- Holds up a bundle of gas hoses and leads where it leaves a moving arm for a tilting torch.
- Datum: the top of the arm's steel cover, z 0, at mid-width.
- Bundle: three 13 mm hoses and five leads of 3 to 9 mm, passing forward through a rubber grommet for a 70 mm hole in 8 mm plate. Its centre must be at z 230.
- Pull: up to 50 N forward or back as the torch tilts.
- Pressure regulators stand close behind, so it should be slim below the grommet.
- The cover is lifted off for service, with the stand on it.
- Hot, with sparks; 12 a year.

The grommet decides the plate: 8 mm S235, cut by laser with a 70 mm hole at z 230. A 12 mm rim round the hole gives a head 94 mm wide.

Below the head the stand narrows to a 50 mm stem, which leaves the regulators free. The pull acts across the plate's thin direction, so the stem's foot is the place to check: 50 N × 230 mm = 11.5 N m on a modulus of 50 × 8² / 6 = 533 mm³, or 22 MPa. The grommet's centre moves about 0.5 mm, which hoses don't notice. So a flat plate will do without a rib.

Large radii lead the stem into the head, and the top is rounded, so no corner can catch a hose when it swings. The foot is square and is welded straight to the cover. It needs no screws, and it comes away with the cover.

The part in build123d (millimetres):

```python
"""Hose stand, drawn lying flat: y is the height above the cover, z the plate's thickness."""

from build123d import *

RIB_T = 8
PORT_D = 70
ARM_Z = 1405
ARM_H = 245
EYE_Z = 1880


def outline(points, plane=Plane.XY):
    """A polygon; a corner (x, y, r) is rounded."""
    with BuildSketch() as sketch:
        with BuildLine():
            Polyline(*[p[:2] for p in points], close=True)
        make_face()
        for p in points:
            if len(p) > 2:
                fillet(sketch.vertices().sort_by_distance((p[0], p[1], 0))[0], p[2])
    face = sketch.sketch.face()
    return plane * (face if face.normal_at().Z > 0 else -face)


def boss(d, z0, z1, points=((0, 0),), face=Location(), mode=Mode.ADD):
    with Locations(*[face * Pos(x, y, (z0 + z1) / 2) for x, y in points]):
        Cylinder(d / 2, abs(z1 - z0), mode=mode)


def holes(d, points=((0, 0),), face=Location(), depth=None):
    """Holes into a face: to a depth, or right through."""
    boss(d, -(depth or 3000), 0 if depth else 3000, points, face, Mode.SUBTRACT)


h, r = EYE_Z - ARM_Z - ARM_H, PORT_D / 2 + 12
with BuildPart() as part:
    extrude(outline([(-25, 0), (25, 0), (25, h - 70, 40), (r, h - 25, 40), (r, h + r, r - 1), (-r, h + r, r - 1), (-r, h - 25, 40), (-25, h - 70, 40)]), RIB_T)
    holes(PORT_D, [(0, h)])

result = part.part
```
